A gripper picks Petri dishes out of stacks with two fingers, one on each jaw. Sizes are from the jaw's first screw: outward, and down.

- Jaw: an edge 6 mm thick, from 3.5 mm behind the first screw to 10.5 mm beyond it, with M3 threads at 0 and 7 mm. The finger must stay level on it.
- Rubber pad on the inner face: 36 × 6 mm, its middle 64.5 mm outward, its underside 43 mm down. Nothing may hang lower.
- One finger also carries a sensor: M3 screw 38.5 mm outward and 10 mm down; the sensor's case has its top 15 mm down and needs a face to lie against.
- Between neighbouring stacks there is room for 12 mm of thickness.
- The pad presses with 25 N. In a collision the arm pushes on the tip with 60 N, up or down; if a hand is trapped there at full speed, the force peaks at 263 N.
- 120 a year; both sides should use the same piece.

A finger 6 mm thick passes easily between the stacks, and it can be laser-cut whole from 17-4 PH stainless plate.

The shape is an upright root 14 mm wide with a low bar running out to the pad. The bar is 7 mm high near the root, the weak place. The arm's push of 60 N at the tip, 74 mm from the root, gives 4,440 / 49 = 91 MPa there, below the yield of 304. The peak of 263 N gives 19,462 / 49 = 397 MPa, and 304 yields at about 210: a bar of 304 would bend for good. A bar 12 mm high from the root on would hold, with 19,462 / 144 = 135 MPa, but the groove described below would not. So the finger is made of 17-4 PH, hardened to H1025 once it is cut and milled: it is laser-cut just as well and yields at 1,000 MPa, and the bar can stay 7 mm high. The grip's 25 N bends it sideways with 32 MPa. At the pad the bar rises to 12 mm, so the 6 mm pad has backing all over.

Two screws only 7 mm apart would let the finger tilt. So the jaw's edge sits in a groove 1 mm deep and 6.04 mm high, which holds it level against the arm's push: 60 N at the tip, 81 mm from the groove's middle, presses on the ends of its 14 mm long sides with 4,860 / 32.7 = 149 MPa. The peak of 263 N gives 21,303 / 32.7 = 651 MPa. That would crush 304, while the finger's 17-4 PH holds. But it also crushes the jaw's aluminium, which yields at about 275, and the finger then tilts. The jaw's designer is therefore asked to make the jaw, in its present shape, of the same hardened 17-4 PH, which adds about 45 g to each. The groove is milled into both faces, and one piece then fits left and right.

A short prong, 10 mm high, carries the sensor. Its underside is the face that the case lies against.

The part in CadQuery (millimetres):

```python
"""Finger. x runs outward and z up; the jaw's first screw is at x = 135.5, z = -18, and y = 0 is the middle of the thickness."""

import cadquery as cq

GRIP_NOSE = 130
TOOL_X = 200
JAW_Z = -15
JAW_T = 6
FINGER_SCREW_XS = (135.5, 142.5)
FINGER_T = 6
FINGER_LOW = -61
SENSOR_AT = (174, -28)
FINGER_KEY = 1  # the jaw's edge sits this deep in a groove of the finger, and keeps it level
CLEAR = {2: 2.4, 2.5: 2.9, 3: 3.4, 4: 4.5, 5: 5.5, 6: 6.6, 8: 9, 12: 13}


def finger_blank():
    x0, x1, tip, (sensor_x, sensor_z) = GRIP_NOSE + 2, GRIP_NOSE + 16, TOOL_X + 20, SENSOR_AT
    # corners (x, z, radius)
    corners = [
        (x0, -1, 2),
        (x0, FINGER_LOW, 2),
        (tip, FINGER_LOW, 2),
        (tip, FINGER_LOW + 12, 4),
        (tip - 38, FINGER_LOW + 12, 4),
        (tip - 48, FINGER_LOW + 7, 4),
        (x1, FINGER_LOW + 7, 3),
        (x1, sensor_z - 5, 3),
        (sensor_x + 10, sensor_z - 5, 2),
        (sensor_x + 10, sensor_z + 5, 2),
        (x1, sensor_z + 5, 3),
        (x1, -1, 2),
    ]
    blank = (
        cq.Workplane("XZ")
        .polyline([(x, z) for x, z, r in corners])
        .close()
        .extrude(FINGER_T / 2, both=True)
    )
    for x, z, r in corners:
        blank = blank.edges(cq.selectors.NearestToPointSelector((x, 0, z))).fillet(r)

    screws = [(x, JAW_Z - JAW_T / 2) for x in FINGER_SCREW_XS]
    holes = (
        cq.Workplane("XZ")
        .pushPoints(screws + [SENSOR_AT])
        .circle(CLEAR[3] / 2)
        .extrude(FINGER_T, both=True)
    )
    return blank.cut(holes)


def make_finger():
    """One piece for both sides: it is grooved on each face. 17-4 PH, hardened to H1025 after milling."""
    groove = (
        cq.Workplane("XY")
        .box(18, FINGER_T, JAW_T + 2 * 0.02, centered=(False, False, True))
        .translate((GRIP_NOSE, FINGER_T / 2 - FINGER_KEY, JAW_Z - JAW_T / 2))
    )
    return finger_blank().cut(groove).cut(groove.mirror("XZ"))


result = make_finger()
```
